Support for the valve manifold of a hydraulic clamp that travels on a paving machine.
- It spans two upright steel plates, 4 mm thick, whose inner faces are 194 mm apart. It is fixed to them for good.
- The manifold's base is 80 mm by 160 mm, with the long side across the span.
- Four M8 threads, 16 mm deep, open in the base. From its centre they lie at -12 and +22 mm along the short side, and at 72 mm to either side along the long one.
- Manifold, valves and fittings weigh at most 10 kg. Allow three times their weight for jolts.
- The manifold must come off for service without cutting anything.
- Rain, dust and some oil. 300 a year.

With jolts the load is only 300 N, so a laser-cut plate of 4 mm S355 will do, the same thickness as the uprights it is welded to.

It is 194 mm long to fit between them, and 90 mm wide, which leaves 5 mm beyond the manifold on both sides. Four 9 mm holes let M8 screws come up from below. A 16 mm screw then reaches 12 mm into the block, and the manifold lifts off once they are out.

A slot of 110 x 50 mm in the middle takes out about 0.16 kg. Two strips of 20 mm remain beside it. Each upright carries 150 N at 25 mm from the nearest screws, or 3.75 N m, which makes about 35 MPa in the strips. Between the slot's ends and the screw holes at least 14 mm of plate is left.

The part in OpenSCAD (millimetres):

```openscad
// Valve floor.

$fn = 96;

CHEEK_Y = 99;
CHEEK_T = 4;
BLOCK = [80, 160, 76];
BLOCK_SCREWS = [for (x = [-12, 22], y = [-72, 72]) [x, y]];
CLEAR_8 = 9;


// Round holes in the sketch that is being drawn.
module holes(d, places) {
    for (p = places)
        translate(p) circle(d = d);
}

module slot_overall(length, width) {
    hull()
        for (y = [-1, 1])
            translate([0, y * (length - width) / 2]) circle(d = width);
}

module rectangle_rounded(size, r) {
    offset(r = r) offset(delta = -r) square(size, center = true);
}


linear_extrude(height = CHEEK_T, center = true)
    difference() {
        rectangle_rounded([BLOCK[0] + 10, 2 * CHEEK_Y - CHEEK_T], 2);
        holes(CLEAR_8, BLOCK_SCREWS);
        slot_overall(110, 50);
    }
```
